This part is the dark, wet compartment of a benchtop fluorescence instrument. Millimetres from the drain hose's axis at the steel bed's top face: x right, y back, z up.

- Cover: opening 89 x 78, centred on the axis, underside at z 49; 5 mm foam between, squeezed to 3.5.
- Bed: 3 thick, M3 threads at (35, -27) and (-35, 27). The hose, 8 bore, hangs under a 9.5 wide slot.
- Cuvette holder: M3 screws at x ±20, y 22.5; seat at z 6.5.
- LED module: fitted from inside against the back wall at y 38.6, z 22.7; spigot 30 across, M3 screws 39 apart.
- Lens tube: 16 across, entering from the right at y 22.5, z 23; a 28 mm foam ring seals outside.
- Reed switch: 5 x 6 x 23, outside left at y -23.5.
- The LED beam must end inside.
- Spills of 4 ml water or ethanol must not reach the electrics.
- 1,000 a year.

The compartment has to drain a spill, swallow the LED beam and seat two optical units. I mould it in black ABS, so that walls, sloping floor, spout and screw bosses are one piece without joints. The front wall, opposite the LED, is closed and stops the beam.

The floor falls 1 degree from all sides to a 5 mm drain. If that blocks, 4,000 / (88 x 77) = 0.6 mm is the average depth. Every floor screw stands on a boss more than 3.5 mm above the floor, and the lowest port edge is about 5 mm above it. The holder's insert holes are blind. The spout, 8.3 to 8.6 mm across, stretches the 8 mm hose.

Walls are 2.5 mm with 1 degree of draft. An 8 mm flange carries the cover's foam. The LED seat is thickened to 8 mm to guide the spigot. The lens port is 18 mm, which clears the tube by 1 mm all round and leaves the foam ring wall to press on. Each port needs a slide in the mould.

The part in CadQuery (millimetres):

```python
"""Chamber. The drain hose's axis meets the bed's top face at (-69.5, -98.5, 37) here, not at the origin; the axes point the same way as in the brief."""

from math import radians, tan
import cadquery as cq


def slope(angle):
    return tan(radians(angle))


def at(place, z):
    return cq.Vector(place.x, place.y, z)


SIDES = (-1, 1)
ABOVE = (0, 0, 1)
RIGHT = (1, 0, 0)
LID_X = -69.5
WELL_Z = 89
MOUTH = (89, 78)
MOUTH_Y = -98.5
BED_Z = 34
BED_T = 3
FLOOR = BED_Z + BED_T
BEAM = 60
CELL, ENTRANCE = cq.Vector(LID_X, -76, 0), cq.Vector(-6, -76, 0)
PORT = cq.Plane(at(ENTRANCE, BEAM), xDir=(0, 1, 0), normal=(-1, 0, 0))
TUBE_D = 16
SPIGOT_D = 30
LED_SCREWS = 39
CHAMBER_TOP = 82.5
CHAMBER_T = 2.5
CHAMBER_DRAFT = 1
GASKET_W = 8
LED_SEAT = 8
DRAIN = cq.Vector(LID_X, MOUTH_Y, 0)
DRAIN_Z = FLOOR + 2
FALL = 1
DRAIN_D = 5
SPOUT_L = 13
HOSE = (11, 8, 26)
CHAMBER_SCREWS = [DRAIN + cq.Vector(35, -27, 0) * s for s in SIDES]
RIM = cq.Plane((LID_X, MOUTH_Y, CHAMBER_TOP), xDir=RIGHT, normal=(0, 0, -1))  # looks down into the chamber
BACK_WALL = cq.Plane((LID_X, MOUTH_Y + MOUTH[1] / 2, CHAMBER_TOP), xDir=RIGHT, normal=(0, 1, -slope(CHAMBER_DRAFT)))
SOURCE = cq.Plane(at(CELL, BEAM).projectToPlane(BACK_WALL), xDir=RIGHT, normal=BACK_WALL.zDir)  # the LED module is changed from inside the chamber
HOLDER_SCREWS = 40
HOLDER_Z = 43.5


def tub(grow, depth):
    """A drafted block with rounded corners, down from the rim."""
    outline = cq.Sketch().rect(MOUTH[0] + 2 * grow, MOUTH[1] + 2 * grow).vertices().fillet(4 + grow)
    return cq.Workplane(RIM).placeSketch(outline).extrude(depth, taper=CHAMBER_DRAFT)


def source_cone(x, start, end, r_start, r_end):
    """A cone square to the back wall, between two distances from it."""
    return cq.Solid.makeCone(r_start, r_end, end - start, SOURCE.toWorldCoords((x, 0, start)), SOURCE.zDir)


def chamber_room():
    """Its floor falls to the drain from all sides."""
    well = (
        cq.Workplane("XZ", origin=DRAIN)
        .polyline([
            (0, DRAIN_Z),
            (DRAIN_D, DRAIN_Z),
            (MOUTH[0], DRAIN_Z + (MOUTH[0] - DRAIN_D) * slope(FALL)),
            (MOUTH[0], WELL_Z),
            (0, WELL_Z),
        ])
        .close()
        .revolve(360, (0, 0, 0), (0, 1, 0))
    )
    return (
        tub(0, CHAMBER_TOP - FLOOR)
        .intersect(well)
        .edges()
        .filter(lambda e: DRAIN_Z + 0.5 < e.Center().z < BEAM)
        .fillet(1.5)
    )


feet = [CELL + cq.Vector(s * HOLDER_SCREWS / 2, 0, 0) for s in SIDES]

chamber = (
    tub(CHAMBER_T, CHAMBER_TOP - FLOOR)
    .union(tub(GASKET_W, CHAMBER_T))
    .faces("<Z")
    .edges()
    .fillet(1.5 + CHAMBER_T)
)

led_screws = [s * LED_SCREWS / 2 for s in SIDES]
for x, r in [(0, SPIGOT_D / 2 + 2.3)] + [(x, 4) for x in led_screws]:
    chamber = chamber.union(source_cone(x, 1, LED_SEAT, r + (LED_SEAT - 1) * slope(2), r))

chamber = chamber.cut(chamber_room())

chamber = chamber.cut(source_cone(0, -2, LED_SEAT, SPIGOT_D / 2 + 0.05, SPIGOT_D / 2 + 0.35))
for x in led_screws:
    chamber = chamber.cut(source_cone(x, -1, LED_SEAT, 1.7, 1.95))

chamber = chamber.cut(cq.Workplane(PORT).circle(TUBE_D / 2 + 1).extrude(25))

# all screws stand on bosses, above a spill
for p in feet + CHAMBER_SCREWS:
    chamber = chamber.union(cq.Solid.makeCone(4.1, 4, HOLDER_Z - DRAIN_Z, at(p, DRAIN_Z), cq.Vector(*ABOVE)))
for p in feet:
    chamber = chamber.cut(cq.Workplane("XY", origin=at(p, HOLDER_Z)).circle(2).extrude(-5))
for p in CHAMBER_SCREWS:
    chamber = chamber.cut(cq.Workplane("XY", origin=p).circle(1.7).extrude(HOLDER_Z))

spout = at(DRAIN, FLOOR - SPOUT_L)
chamber = chamber.union(
    cq.Solid.makeCone(HOSE[1] / 2 + 0.15, HOSE[1] / 2 + 0.3, SPOUT_L, spout, cq.Vector(*ABOVE))
).cut(
    cq.Solid.makeCone(DRAIN_D / 2 + 0.2, DRAIN_D / 2, SPOUT_L + CHAMBER_T, spout, cq.Vector(*ABOVE))
)

result = chamber
```
